A shelf carrying a dental model has to slide up and down a 25.4 mm square upright and lock there. Design the piece that guides it.

Dimensions are from the upright's axis, with the shelf to the right. Acetal pads 18 wide and 47 long run on the upright's front and rear faces, and a key 5 high on each runs in the upright's 6.5 mm slot and holds the block sideways. The front pad is 2.3 thick, with M3 threads 25.4 apart. The rear one is 2.0 thick and is pressed in by two M4 set screws 32 apart, with an M4 clamping lever midway. Play is set to 0.02 mm.

The shelf's leg stands 24.7 to the right and hangs 25.4 down, with two M4 screws 20 apart, 14 below its top. An M6 rod rises 19.7 to the right and lifts the block against springs of up to 22 N. The brush pushes forward with up to 5.5 N, as far as 130 mm out and 57 above the block's middle. One a year.

The brush tries to twist the block round the upright: 5.5 x 130 = 0.7 N m, or about 40 N across an 18 mm pad. Tilting adds only about 7 N over the pads' length. These are small loads, so stiffness and room for threads set the sizes.

The block is a U that opens away from the shelf, 49 mm high to hold the 47 mm pads. It is milled from aluminium through the open side, so the two pad faces are cut in one set-up. They are 30.04 mm apart, which leaves 2.32 per side for pad and play.

The side walls are 4 mm, enough for the M4 threads of the set screws and lever. The web toward the shelf is 10.5 thick, because the M6 rod is screwed 14 mm down into it and still needs 2 mm of metal on its thinner side. The shelf screws thread through the same web, below the rod.

The part in build123d (millimetres):

```python
"""Left slide block."""

from collections import namedtuple
from build123d import *

SIDES = (-1, 1)
X, Y, Z = Vector(1, 0, 0), Vector(0, 1, 0), Vector(0, 0, 1)
PITCH = {3: 0.5, 4: 0.7, 5: 0.8, 6: 1.0}
CLEAR = {3: 3.4, 4: 4.5, 5: 5.5, 6: 6.6}
SINK_D = 6.8  # for M3 countersunk heads
BAR = 25.4
HALF = BAR / 2
WALL, PAD_PLAY = 4, 0.02  # the play that the gibs are set to
PAD_T = 2.3
BLOCK_GIB_PITCH = 32
BLOCK_H = 49
BLOCK_BACK = -10
BLOCK_WEB = 14.2
BLOCK_FACE = 24.7
BLOCK_IN = HALF + PAD_PLAY + PAD_T
BLOCK_W = 2 * (BLOCK_IN + WALL)
ROD_X = 19.7
ROD_IN = 14
SHELF = (69.85, 25.4, 3.2)  # angle: reach, drop, wall
Bore = namedtuple("Bore", "at along d depth thread blind sink seat reamed", defaults=(0, False, 0, None, False))


def clear(size, at, along, depth, **more):
    """A clearance hole; seat: (diameter, depth) of its counterbore, sink: the diameter of its countersink."""
    return Bore(Vector(at), along, CLEAR[size], depth, **more)


def tapped(size, at, along, length, blind=False):
    return Bore(Vector(at), along, size, length + 3 * PITCH[size] * blind, length, blind)


def spaced(count, pitch):
    return [(k - (count - 1) / 2) * pitch for k in range(count)]


BLOCK_PAD_SCREWS = [[clear(3, (0, s * BLOCK_W / 2, BLOCK_H / 2 + z), Y * -s, WALL, sink=SINK_D) for z in spaced(2, BAR)] for s in SIDES]
BLOCK_REAR_HOLES = [[tapped(4, (0, -s * BLOCK_W / 2, BLOCK_H / 2 + z), Y * s, WALL) for z in spaced(3, BLOCK_GIB_PITCH / 2)] for s in SIDES]  # gib, lever, gib
SHELF_BOLTS = [clear(4, (SHELF[2], y, -14), -X, SHELF[2]) for y in spaced(2, 20)]
BLOCK_HOLES = [[*front, *rear, tapped(6, (ROD_X, 0, BLOCK_H), -Z, ROD_IN + 2, True),
                *[tapped(4, (BLOCK_FACE, h.at.Y, SHELF[1] + h.at.Z), -X, BLOCK_FACE - BLOCK_WEB) for h in SHELF_BOLTS]] for front, rear in zip(BLOCK_PAD_SCREWS, BLOCK_REAR_HOLES)]
STANDING = (Align.CENTER, Align.CENTER, Align.MIN)


def aim(at, way):
    """The place at a point whose z axis points that way."""
    return Plane(origin=at, z_dir=way).location


def round_bar(at, way, d, length, mode=Mode.ADD):
    with Locations(aim(at, way)):
        Cylinder(d / 2, length, align=STANDING, mode=mode)


def block(at, size, mode=Mode.ADD):
    with Locations(at):
        Box(*size, align=STANDING, mode=mode)


def drill(holes):
    """Cuts holes, with their threads, drill points, counterbores and countersinks, in the piece that is being built."""
    for h in holes:
        round_bar(h.at, h.along, h.d, h.thread or h.depth, Mode.SUBTRACT)
        if h.blind:
            core = h.d - PITCH[h.d] * bool(h.thread)
            round_bar(h.at, h.along, core, h.depth, Mode.SUBTRACT)
            with Locations(aim(h.at + h.along * h.depth, h.along)):
                Cone(core / 2, 0, 0.3 * core, align=STANDING, mode=Mode.SUBTRACT)
        if h.seat:
            round_bar(h.at, h.along, *h.seat, Mode.SUBTRACT)
        if h.sink:
            with Locations(aim(h.at, h.along)):
                Cone(h.sink / 2, h.d / 2, (h.sink - h.d) / 2, align=STANDING, mode=Mode.SUBTRACT)


k = 0

with BuildPart() as slide:
    block(((BLOCK_BACK + BLOCK_FACE) / 2, 0, 0), (BLOCK_FACE - BLOCK_BACK, BLOCK_W, BLOCK_H))
    block(((BLOCK_BACK + BLOCK_WEB) / 2, 0, 0), (BLOCK_WEB - BLOCK_BACK, 2 * BLOCK_IN, BLOCK_H), Mode.SUBTRACT)
    drill(BLOCK_HOLES[k])

result = slide.part
```
